Every pipe fitting on a machine's oil and fuel tanks screws into a port of the same kind. Design one port piece that serves all twelve places.

It is welded onto steel plate from 3 to 6 mm thick, over a 30 mm hole. The fittings have M27 × 2 studs to ISO 9974, from 14 to 18 mm long. They seal on the port's outer face, under hexagons of up to 36 mm across flats. At three places two ports sit back to back on a 6 mm plate, with a 16 mm stud in each. The closest two ports are 55 mm apart, centre to centre.

Pressure is low. Oil and diesel, vibration, and fittings that come out for cleaning. Twelve a year.

The plates are too thin for an M27 thread, so the thread needs a body of its own. I make it a plain turned ring in S235, which welds without trouble to tank plate.

The length is 18 mm, to take the longest stud whole. Where two ports sit back to back, their 16 mm studs cannot meet.

The outside diameter is 44 mm. After a 1 mm chamfer the outer face is 42 mm across, and a 36 mm hexagon measures 41.6 mm over its corners, so the whole fitting bears on it. The wall round the thread is 8.5 mm, enough to stand the heat of welding. At the closest pair, 11 mm remains between the bodies for the welds.

The end that meets the plate is left square, for a fillet weld all round.

The model, in CadQuery:

```python
"""Tank boss."""

import cadquery as cq

SOCKET_BORE, SOCKET_D, SOCKET_LENGTH = 27, 44, 18  # ISO 9974 port M27 x 2

result = (
    cq.Workplane("XY")
    .circle(SOCKET_D / 2)
    .circle(SOCKET_BORE / 2)
    .extrude(SOCKET_LENGTH)
    .faces(">Z")
    .edges(cq.selectors.RadiusNthSelector(-1))
    .chamfer(1)
)
```
